Two rods under the rear end of a robot's lifting beam keep it square as it rises 70 mm. This block guides them and is also the beam's rest when it is down.

Datum: the tray's upper face, midway between the rods.
- Rods: 19.6 mm in diameter, 28 mm to each side. With the beam down they end 6 mm above the tray.
- The rods' flanges must land at 128 mm.
- Each rod runs in a dry bush: 20 mm bore, 23 mm outside, 25 mm long.
- The tray's side walls are 100 mm apart inside. Keep clear of a cable hole, whose edge is 49 mm ahead, and of other parts 82 mm behind.
- The tray is a 6 mm plate, reached from below; its underside must stay flush.
- Load: 2.7 kN down at rest, and up to 950 N lengthwise at the bushes in an emergency stop.
- Yearly need: 100.

One block for both rods keeps them parallel, because both bores are made in one clamping. I saw it from 6061 bar and mill it to a height of 128 mm, so its top is the rest.

The bushes sit at the top. When the beam is up, the rods end 76 mm above the tray and still pass right through bushes that start at 103 mm. Below each bush the bore opens to 21 mm and runs to the bottom, since the lowered rods need nearly the full height.

The width of 92 mm leaves 4 mm to each tray wall. The length is 82 mm, with four M6 threads from below at ±30 and ±29 mm. An emergency stop tips the block with 950 × 115.5 = 110 N m. Over 70 mm from the far edge to the screws, that is 0.8 kN on each of two screws, which 10 mm of engaged thread in aluminium holds.

CAD program (build123d, mm):

```python
"""Rear guide block."""

from build123d import *

DECK_Z = 250
BEAM_Z = 398
PLATE_T = 6
BED_Z, CEILING_Z = DECK_Z + PLATE_T, BEAM_Z - PLATE_T
GUIDE_D = 20
GUIDE_BUSH = (23, 25)
FLANGE_T = 8
GUIDE_CHAMFER = 3
GUIDE_H = CEILING_Z - FLANGE_T - BED_Z
REAR_GUIDE = (92, 82)
REAR_GUIDE_SCREWS = [(x, y) for x in (-30, 30) for y in (-29, 29)]
REAR_ROD_X = 28
PITCH = {3: 0.5, 4: 0.7, 5: 0.8, 6: 1, 8: 1.25, 10: 1.5, 12: 1.75}
LEAD_IN = 0.5
UP = (0, 0, 1)
DOWN = (0, 0, -1)
BELOW = (Align.CENTER, Align.CENTER, Align.MAX)
SIDES = (-1, 1)


def spot(point, normal=UP, x_dir=None):
    """A place on a face, its z along the face's normal."""
    return Location(Plane(point, x_dir=x_dir, z_dir=normal))


def level(points, z, normal=UP):
    return [spot((x, y, z), normal) for x, y in points]


def drilled(d, places, depth):
    with Locations(*places):
        Cylinder(d / 2, depth, align=BELOW, mode=Mode.SUBTRACT)


def tapped_blind(m, places, depth):
    """A blind thread, with two pitches of pilot hole under it."""
    drilled(m, places, depth)
    drilled(round(m - PITCH[m] + 0.01, 1), places, depth + 2 * PITCH[m])


def bevelled(d, places, size=LEAD_IN):
    with Locations(*places):
        Cone(d / 2, d / 2 + size, size, align=BELOW, mode=Mode.SUBTRACT)


def guide_block(size, rods):
    with BuildPart() as guide:
        with BuildSketch() as outline:
            Rectangle(*size)
            chamfer(outline.vertices(), GUIDE_CHAMFER)
        extrude(amount=GUIDE_H)
        tops = level(rods, GUIDE_H)
        drilled(GUIDE_D + 1, tops, GUIDE_H)
        drilled(GUIDE_BUSH[0], tops, GUIDE_BUSH[1])
        bevelled(GUIDE_BUSH[0], tops)
    return guide.part


with BuildPart() as guide:
    add(guide_block(REAR_GUIDE, [(s * REAR_ROD_X, 0) for s in SIDES]))
    tapped_blind(6, level(REAR_GUIDE_SCREWS, 0, DOWN), 12)

result = guide.part
```
